The rear of a robot joint is closed by a domed cap. This frame holds the cap and presses a foam seal onto the housing. Datum: the housing's end face, a flat ring from Ø90 to Ø100.

- Four M2 threads on a 95.4 mm circle, at 45° to the main axes; M2 × 6 screws with Ø3.8 heads, at least 3 mm in the thread.
- Foam ring, Ø86.8 to Ø99.6, 1.5 mm thick, to be squeezed to 1 mm and no further. At each screw it is notched 5 mm wide, from Ø93.2 outward.
- Cap: Ø86 with a 1.6 mm edge, and a skirt of Ø82.8 that hangs 2 mm below it. It is never removed from the frame.
- People brush against it: no sharp corners standing out.
- 2,000 pieces yearly, IP54.

PC-ABS is tough and bonds well, and 2,000 a year with this much detail suits injection moulding.

The ring is Ø100 outside and 6 mm high, and its outside slopes inward to Ø89, so the slope itself offers no edge to a passing arm. At the top a ledge 1.6 mm wide takes the cap's edge for bonding all round, and an Ø83 bore centres its skirt.

Four pads stand 1 mm below the foot, inside the foam's notches. They seat on the housing, so the screws cannot crush the foam past 1 mm.

At each screw a pocket leaves 1.5 mm of foot. With the pad, 2.5 mm is clamped and 3.5 mm of screw is in the thread. The pockets open outward and are tapered, so the mould releases them.

The screw heads are 2 mm high, and their outer edges stand about 1.4 mm out of the slope, where people brush past. So each pocket has a cheek on both sides, 1.9 mm thick, which reaches out to Ø99.8 and up to 4.5 mm above the foot's underside. Its outer end is round, and its top edges are rounded by 0.7 mm. The heads end 1 mm below the cheeks' tops and just inside their outer ends. The cheeks narrow upward by 1° a side, so the mould releases them too.

The part in CadQuery (millimetres):

```python
"""Cap rim 25. z = 0 is the underside of its foot, 1 mm above the housing's end face; z points toward the cap."""

import cadquery as cq

CLEAR = {2: 2.4, 2.5: 2.9, 3: 3.4, 4: 4.5, 5: 5.5, 6: 6.6, 8: 9}
RIM_SCREW = 2
RIM_WIDTH = 5
RIM_HEIGHT = 6
GASKET = 1
RIM_FOOT = 1.5
RIM_PAD = 4.2
RIM_ANGLES = (45, 135, 225, 315)
CHEEK, CHEEK_AT, CHEEK_ROOT, CHEEK_TOP, CHEEK_ROUND = (5, 2), 3, 1, 4.5, 0.7  # length and width; to the side of the screw; heights; top edges
CAP_WALL, CAP_SKIRT = 1.6, 2

mouth = 45
rim_circle = mouth + 2.7
cap_r = mouth - 2


def at_screws(r, z=0):
    return cq.Workplane("XY", origin=(0, 0, z)).polarArray(r, RIM_ANGLES[0], 360, len(RIM_ANGLES))


def cap_rim_inside():
    """From the foot up to the ledge that the cap is bonded to."""
    catch, ledge = cap_r - 1.5, RIM_HEIGHT - CAP_WALL
    return [(mouth, 0), (mouth - 1, ledge - CAP_SKIRT), (catch, ledge - CAP_SKIRT), (catch, ledge)]


def screw_cheek():
    """It stands higher than the screw's head beside it. It lies along x, and its root is sunk in the foot."""
    return (
        cq.Workplane("XY", origin=(0, 0, CHEEK_ROOT))
        .slot2D(*CHEEK)
        .extrude(CHEEK_TOP - CHEEK_ROOT, taper=1)
        .faces(">Z")
        .edges()
        .fillet(CHEEK_ROUND)
    )


outer = mouth + RIM_WIDTH
rim = (
    cq.Workplane("XZ")
    .polyline([(outer, 0), (outer - 0.04, RIM_FOOT - 0.3), (cap_r + 1.5, RIM_HEIGHT), (cap_r + 0.15, RIM_HEIGHT),
               (cap_r + 0.1, RIM_HEIGHT - CAP_WALL), *cap_rim_inside()[::-1]])
    .close()
    .revolve(360, (0, 0, 0), (0, 1, 0))
)

cheek = screw_cheek()  # the pockets, cut next, trim the cheeks' inner sides
for angle in RIM_ANGLES:
    for y in (CHEEK_AT, -CHEEK_AT):
        rim = rim.union(cheek.translate((rim_circle - 0.4, y, 0)).rotate((0, 0, 0), (0, 0, 1), angle))

pockets = at_screws(rim_circle + 3, RIM_FOOT).slot2D(6 + RIM_PAD, RIM_PAD).extrude(RIM_HEIGHT, taper=-1)
# pads that seat on the housing and set the gasket's squeeze
pads = at_screws(rim_circle + 0.7).rect(2.8, RIM_PAD).extrude(-GASKET)
holes = at_screws(rim_circle, -GASKET).circle(CLEAR[RIM_SCREW] / 2).extrude(GASKET + RIM_HEIGHT)

result = rim.cut(pockets).union(pads).cut(holes)
```
